A wooden balance toy rolls on two large wheels while its body swings between them.

- While the toy runs, the body's lowest part sweeps a radius of 46.7 mm about the axle and must clear the floor by about 2 mm. The toy may be at most 110 mm long.
- Hub: a flange 1.5 mm thick with two 2.6 mm holes on a 12 mm circle. Its 2.3 × 4 mm self-tapping screws enter from the inner side and must not stick out.
- The 2 mm steel axle ends 0.5 mm short of the wheel's inner face, and children must not be able to touch its end.
- Load: half of 110 g, and 0.016 N m of torque.
- Mass: at most 10 g each.
- Posted flat; hard indoor floors.
- 200,000 a year.

A diameter of 98 mm gives a 49 mm radius and 2.3 mm under the swinging body, and stays inside 110.

The screws reach 4 − 1.5 = 2.5 mm into the wheel, so 2.5 mm plywood takes all of their thread and leaves the tips flush. Laser cutting makes the round rim, the windows and the pilot holes in one pass, with no tool to buy. The pilots are 1.8 mm, on the hub's 12 mm circle.

A solid disc would weigh about 11 g at 0.6 g/cm³. Four 31 mm windows on a 52 mm circle take out 40% of it and bring it to about 7 g. They leave a 7.5 mm rim, 5.8 mm between neighbouring windows and a solid centre of 10.5 mm radius for the hub.

There is no centre hole. The wood covers the end of the axle, and the two hub screws centre the wheel.

The part in FreeCAD (millimetres):

```python
"""Wheel."""

import math

import FreeCAD as App
import Part
from FreeCAD import Vector

PLY = 2.5
PILOT_D = 1.8  # the smallest hole that the laser cuts in this sheet
WHEEL_D = 98
WINDOW_D, WINDOW_CIRCLE, WINDOWS = 31, 52, 4
HUB_SCREW_CIRCLE = 12


def polar_holes(diameter, circle, count):
    holes = []
    for i in range(count):
        angle = 2 * math.pi * i / count
        centre = Vector(circle / 2 * math.cos(angle), circle / 2 * math.sin(angle), 0)
        holes.append(Part.makeCylinder(diameter / 2, PLY, centre))
    return holes


wheel = Part.makeCylinder(WHEEL_D / 2, PLY)
wheel = wheel.cut(polar_holes(WINDOW_D, WINDOW_CIRCLE, WINDOWS))
wheel = wheel.cut(polar_holes(PILOT_D, HUB_SCREW_CIRCLE, 2))

result = wheel
Part.show(result)
```
